We need the frame of a diesel pellet mill that two people push over concrete. Measure x from its left end, y from its front and z from the deck's top.

- Gear case: four M10 bolts at x 29 and 233, y 105 and 273. It must be free to slide up to 80 mm forward, to line up the pulleys.
- Engine: four M10 bolts at x 687 and 991, y 61.5 and 233.5, in Ø25 steel sleeves that stand on the deck. They travel 25 mm toward the mill and 48 mm away.
- Belt screw's bracket: M8 at x 1,130, y 59.5 and 235.5.
- Battery bolt: M8 at x 465.3, y 160.
- Six cross ribs underneath, from x 0 to 1,150.
- Two Ø16 axles at x 10 and 1,140, z −60.

Filled, the machine weighs about 220 kg. The crate is 1,400 × 500 mm inside. Plan for 1,000 a year.

The frame must bridge 1,130 mm between its axles and offer a flat deck with slots. I laser-cut it from 4 mm S235 and fold it to an inverted channel, 1,150 × 295 × 54 mm.

With all 220 kg at mid-span, the moment is 2,158 N × 1,130 / 4 = 610 N m. The channel's section modulus is about 6,700 mm³, so its lower edge sees 91 N/mm². A flat 4 mm sheet would see about 775 and bend for good. The engine's shaking comes on top and is to be tested.

The gear case gets cross slots of 13 × 93 mm. The engine's slots are 83 mm long, for 73 mm of travel plus the bolt. They are only 11 mm wide, so each Ø25 sleeve still bears on almost 7 mm of deck at either side.

Round seats, 2 mm deep in the lower edges, place the axles for welding. Edges that hands meet are broken by 0.3 mm, and the frame is painted with ribs and axles on.

The part in build123d (millimetres):

```python
"""Base."""

from build123d import *

PLATE_BREAK = 0.3
BASE_L, BASE_W, BASE_H, BASE_T, BASE_BEND = 1150, 295, 54, 4, 4
WHEEL_D = 110
AXLE_D = 16
AXLE_IN = 10
AXLE_SEAT = 2
DECK = WHEEL_D / 2 + AXLE_D / 2 - AXLE_SEAT + BASE_H
AXLE_X = (AXLE_IN, BASE_L - AXLE_IN)
MIDDLE = BASE_W / 2
SLOT_W, STAND_SLOT = 13, 80
TRAY_Y = 160
SHOE_BOLT = 15
BRACKET_X = 1104
BRACKET_BOLTS = [(26, y) for y in (-88, 88)]
PAD_X = 687
PAD_SPAN = 304
RAIL_GAUGE = 172
RAIL_Y = (MIDDLE - RAIL_GAUGE / 2, MIDDLE + RAIL_GAUGE / 2)
SLACKEN, TIGHTEN = 25, 48  # the take-up is 3% of the belts' length
MILL_X, MILL_Y = 131, 190
STAND_BOLTS = [(x, y) for y in (-85, 83) for x in (-102, 102)]
BATTERY_X = 367
BATTERY_L = 172
BATTERY_WALL = BATTERY_L / 2 - 3
SHOE_X = BATTERY_X + BATTERY_WALL + 0.3
CUT = Mode.SUBTRACT


def outline(*corners, on=Plane.XZ):
    """A closed sketch through corners (u, v) or (u, v, radius)."""
    points = [c[:2] for c in corners]
    area = sum(a[0] * b[1] - a[1] * b[0] for a, b in zip(points, points[1:] + points[:1]))
    with BuildSketch(on) as sketch:
        Polygon(*(points if area > 0 else points[::-1]), align=None)
        for u, v, *radius in corners:
            if radius:
                fillet(sketch.vertices().sort_by_distance((u, v, 0))[0], radius[0])
    return sketch.sketch


def rod(start, end, d, mode=Mode.ADD):
    """A round bar or hole from point to point."""
    way = Vector(end) - Vector(start)
    add(Solid.make_cylinder(d / 2, way.length, Plane(origin=start, z_dir=way)), mode=mode)


outer, inner = BASE_BEND + BASE_T, BASE_BEND
with BuildPart() as part:
    extrude(outline((0, -BASE_H), (0, 0, outer), (BASE_W, 0, outer), (BASE_W, -BASE_H), (BASE_W - BASE_T, -BASE_H),
                    (BASE_W - BASE_T, -BASE_T, inner), (BASE_T, -BASE_T, inner), (BASE_T, -BASE_H), on=Plane.YZ), BASE_L)
    with BuildSketch():
        # Cross slots line the mill's pulley up with the engine's
        with Locations(*[(MILL_X + x, MILL_Y + y - STAND_SLOT / 2) for x, y in STAND_BOLTS]):
            RectangleRounded(SLOT_W, STAND_SLOT + SLOT_W, 3)
        # Lengthwise slots for the belt's tension
        with Locations(*[(x + (TIGHTEN - SLACKEN) / 2, y) for x in (PAD_X, PAD_X + PAD_SPAN) for y in RAIL_Y]):
            SlotOverall(SLACKEN + TIGHTEN + 10, 11)
        with Locations((SHOE_X + SHOE_BOLT, TRAY_Y)):
            Circle(10 / 2)  # for the battery shoe's bolt
        with Locations((BRACKET_X, MIDDLE)), Locations(*BRACKET_BOLTS):
            Circle(9 / 2)
    extrude(amount=-BASE_T, mode=CUT)
    ends, (soles, under, deck) = part.faces().group_by(Axis.X), part.faces().filter_by(Plane.XY).group_by(Axis.Z)
    slots = under[0].inner_wires() + deck[0].inner_wires()
    chamfer((ends[0] + ends[-1]).edges() + soles.edges().filter_by(Axis.X) + slots.edges(), PLATE_BREAK)
    for x in AXLE_X:
        rod((x, 0, WHEEL_D / 2 - DECK), (x, BASE_W, WHEEL_D / 2 - DECK), AXLE_D, CUT)

result = part.part
```
